This plate joins two AA cells in series at the end of a moulded battery bay, in a toy robot and in its remote.

- The cells lie side by side, 14.8 mm apart, with their axes 7.2 mm above the bay floor.
- One cell's 5.1 mm plus button presses straight on the plate. A 5.4 mm coil spring is soldered on at the other cell's axis.
- The plate stands against the bay's end wall. The floor is 1.5 mm thick and has two slots, 3.1 x 0.6 mm, one under each cell axis.
- It must not lift out when cells are changed.
- The door closes 15.1 mm above the floor. One of its tabs can hang over the middle of the plate, down to 12.9 mm above the floor. A plate of another polarity starts 17.2 mm from the midpoint between the two cells. 
- Current: up to 2 A.
- 300,000 a year.

I blank it from 0.5 mm DC01 strip, which slides into the 0.6 slots, and nickel plate it so that it resists corrosion and takes the spring's solder. The plate is 24.8 x 11.3 mm. That covers both cell axes with 5 mm to spare at each side and ends 4.8 mm short of the next plate. Steel conducts well enough: 14.8 mm of a 0.5 x 11.3 section is about 0.3 milliohm, so 2 A loses under 1 mV.

Two tangs, 3 mm wide with narrowed tips, drop through the slots. Once they are through, their edges are staked out to 3.9 mm just under the floor, so the plate can't be pulled up and needs no glue. The tangs end 2.5 mm below the floor. Each has a 1.1 mm hole. The upper corners are rounded to 1.5 mm.

CAD program (build123d, mm):

```python
"""Bridge contact."""

from build123d import *

PLAY = 0.2  # how deep staking notches each edge of a tang, below the ear
CELL_PITCH = 14.8
CONTACT_THICK, CONTACT_WIDE, CONTACT_HIGH, TANG_WIDE, TANG_LONG = 0.5, 10, 11.3, 3, 4
TANG_EAR, CONTACT_CORNER, EYE_OF_TANG = 0.45, 1.5, (1.1, 1.3 - TANG_LONG)  # the solder eye's diameter and place
BAY_FLOOR = 1.5


def cell_xs(cells):
    return [(k - (cells - 1) / 2) * CELL_PITCH for k in range(cells)]


def contact_outline(cells, staked=True):
    """A contact plate for one cell, or a bridge across two, with a tang under each, whose edges are staked out under the floor."""
    half = (CONTACT_WIDE + (cells - 1) * CELL_PITCH) / 2
    neck, catch = TANG_WIDE / 2, -BAY_FLOOR - 0.1
    ear = [(neck - PLAY, catch - 1), (neck + TANG_EAR, catch - 0.6), (neck + TANG_EAR, catch), (neck, catch)] if staked else []
    edge = [(neck - 0.4, -TANG_LONG), (neck, 0.6 - TANG_LONG), *ear, (neck, 0)]
    tangs = [(x + s * u, y) for x in cell_xs(cells) for s in (-1, 1) for u, y in edge[::s]]
    return [(-half, 0), *tangs, (half, 0), (half, CONTACT_HIGH), (-half, CONTACT_HIGH)]


cells = 2
staked = True

with BuildPart() as plate:
    with BuildSketch() as blank:
        Polygon(*contact_outline(cells, staked), align=None)
        fillet(blank.vertices().group_by(Axis.Y)[-1], CONTACT_CORNER)
        with Locations(*[(x, EYE_OF_TANG[1]) for x in cell_xs(cells)]):
            Circle(EYE_OF_TANG[0] / 2, mode=Mode.SUBTRACT)
    extrude(amount=CONTACT_THICK)

result = plate.part
```
